This is the left end wall of a steel lock box that is bolted down inside a vehicle console. Sizes run from the axis of the left floor bolt, at console floor level.
- Outer face: 21.0 mm out at the floor, 36.6 mm out at 178 mm up, where the top flange's underside lies.
- Two side panels, inner faces 84 mm either side of the bolt, are to be joined to it.
- A floor plate rests on it, at most 3 mm above the console floor. The plate's edge is 14 mm out. Two 3.2 mm countersunk blind rivets, 60 mm either side of the bolt, are set from below and may not stand proud.
- The M6 bolt clamps both down. Joining may shift this wall 1.5 mm lengthwise.
- It may reach 15 mm inward past the bolt, to keep the bottom open for assembly.
- Upward pull at the bolt: 150 N.
- Mass: 0.65 kg at most.
- 4,000 a year.

One folded sheet does both jobs: the wall leans out 5 degrees and a 32 mm foot turns inward under the floor plate. I take 2 mm mild steel, which weighs about 0.54 kg; 3 mm would weigh 0.8 kg. Laser and press brake make it without special tools, and it is powder coated after welding.

The foot ends 11 mm past the bolt. With 150 N at 21 mm from the wall, and only 40 mm of its width working, it sees 150 x 21 / 26.7 = 118 MPa.

The inside bend radius is 4 mm, and the floor plate's edge lies just clear of the curve. The bolt's slot is 10 mm wide, so the wall can sit 2 mm off either way. The two rivet holes are 3.5 mm, countersunk at 90 degrees from below, and are drilled in a jig after welding so that they match the plate. The wall is 168 mm wide and fits between the panels; it is welded to them along the outside corners.

The model, in FreeCAD:

```python
"""Left wall. The floor bolt's axis is at x = -49.9, y = 0, and x grows inward; z = 0 is the console floor."""

from math import atan2, cos, radians, sin, tan

import FreeCAD as App
import Part
from FreeCAD import Vector

T = 2
HEIGHT = 180
WALL_Y, WALL_H, WALL_R = 84, HEIGHT - T, 4
LEFT_X, LEFT_LEAN = -86.5, 5  # outer face under the flange
LEFT_FOOT = LEFT_X + WALL_H * tan(radians(LEFT_LEAN))
FOOT = 32
BOLT_IN = 21
FOOT_SLOT = (16, 10)
BOLTS = [(LEFT_FOOT + BOLT_IN, 0)]
FLOOR_RIVETS, POP_HOLE, POP_HEAD = [(x, y) for x, _ in BOLTS for y in (-60, 60)], 3.5, 5.8  # 3.2 mm blind rivets with 90 degree heads


def fillet_nearest(shape, radius, point):
    edge = min(shape.Edges, key=lambda e: e.CenterOfMass.distanceToPoint(point))
    return shape.makeFillet(radius, [edge])


def foot_slot(x, y):
    length, width = FOOT_SLOT
    r = width / 2
    s = length / 2 - r
    z = -T
    wire = Part.Wire([
        Part.LineSegment(Vector(x + r, y - s, z), Vector(x + r, y + s, z)).toShape(),
        Part.Arc(Vector(x + r, y + s, z), Vector(x, y + s + r, z), Vector(x - r, y + s, z)).toShape(),
        Part.LineSegment(Vector(x - r, y + s, z), Vector(x - r, y - s, z)).toShape(),
        Part.Arc(Vector(x - r, y - s, z), Vector(x, y - s - r, z), Vector(x + r, y - s, z)).toShape(),
    ])
    return Part.Face(wire).extrude(Vector(0, 0, 3 * T))


def left_blank():
    top = WALL_H - T * sin(radians(LEFT_LEAN))
    lean = atan2(LEFT_FOOT - LEFT_X, top)
    inner_foot = LEFT_FOOT + T * (1 - sin(lean)) / cos(lean)
    profile = [
        (LEFT_X, top),
        (LEFT_FOOT, 0),
        (LEFT_FOOT + FOOT, 0),
        (LEFT_FOOT + FOOT, T),
        (inner_foot, T),
        (LEFT_X + T * cos(lean), top + T * sin(lean)),
    ]
    points = [Vector(x, -WALL_Y, z) for x, z in profile]
    wall = Part.Face(Part.makePolygon(points + points[:1])).extrude(Vector(0, 2 * WALL_Y, 0))
    wall = fillet_nearest(wall, WALL_R, Vector(inner_foot, 0, T))
    wall = fillet_nearest(wall, WALL_R + T, Vector(LEFT_FOOT, 0, 0))
    for x, y in BOLTS:
        wall = wall.cut(foot_slot(x, y))
    return wall


result = left_blank()

# The two rivet holes are drilled in a jig once the box is welded
for x, y in FLOOR_RIVETS:
    result = result.cut(Part.makeCylinder(POP_HOLE / 2, 3 * T, Vector(x, y, -T)))
    result = result.cut(Part.makeCone(POP_HEAD / 2, 0, POP_HEAD / 2, Vector(x, y, 0)))

Part.show(result)
```
